A camera bracket is sandwiched between a robot's tool flange and its gripper, and all three have to share one centre. From the flange's face, the flange has a Ø31.5 H7 recess 6 mm deep. The bracket is a 4.5 mm plate with a Ø31.54 bore, and the gripper behind it has a Ø31.5 recess 3.2 mm deep. Separate screws and a dowel take the loads and set the angle, so this piece only centres. It is pushed in by hand and must come out again when a gripper is changed. One goes on each arm, 2,000 a year.

Flange and gripper both have recesses, so neither can centre the other without a loose ring between them. It is turned from thick 6061 tube, with the whole outside finished in one chucking, because all three fits must share one axis.

The outside is Ø31.48, which leaves 0.01 mm a side in the flange and lets the ring go in by hand. The length is 6 + 4.5 + 3 = 13.5 mm: it fills the flange's recess, passes the bracket and enters the gripper by 3 mm. There 0.2 mm stays free at the bottom, so the ring can't hold the faces apart.

A Ø25 bore saves weight and leaves a wall of 3.2 mm. All edges have 0.5 mm chamfers as a lead-in.

CAD program (CadQuery, mm):

```python
"""Pilot ring. Centres bracket and gripper in the 31.5 H7 recess of ISO 9409-1."""

import cadquery as cq

LEAD = 0.5  # lead-in of pilots and seats
CLOSE = 0.005  # a side: half the play between ring and recess; the ring gives up both halves
REGISTER_H = 6
RECESS_R = 15.75
BRACKET_T = 4.5
PILOT_BORE = 12.5
PILOT_IN = 3

ring = (
    cq.Workplane("XY", origin=(0, 0, -REGISTER_H))
    .circle(RECESS_R - 2 * CLOSE)
    .circle(PILOT_BORE)
    .extrude(REGISTER_H + BRACKET_T + PILOT_IN)
    .edges("%CIRCLE")
    .chamfer(LEAD)
)

result = ring
```
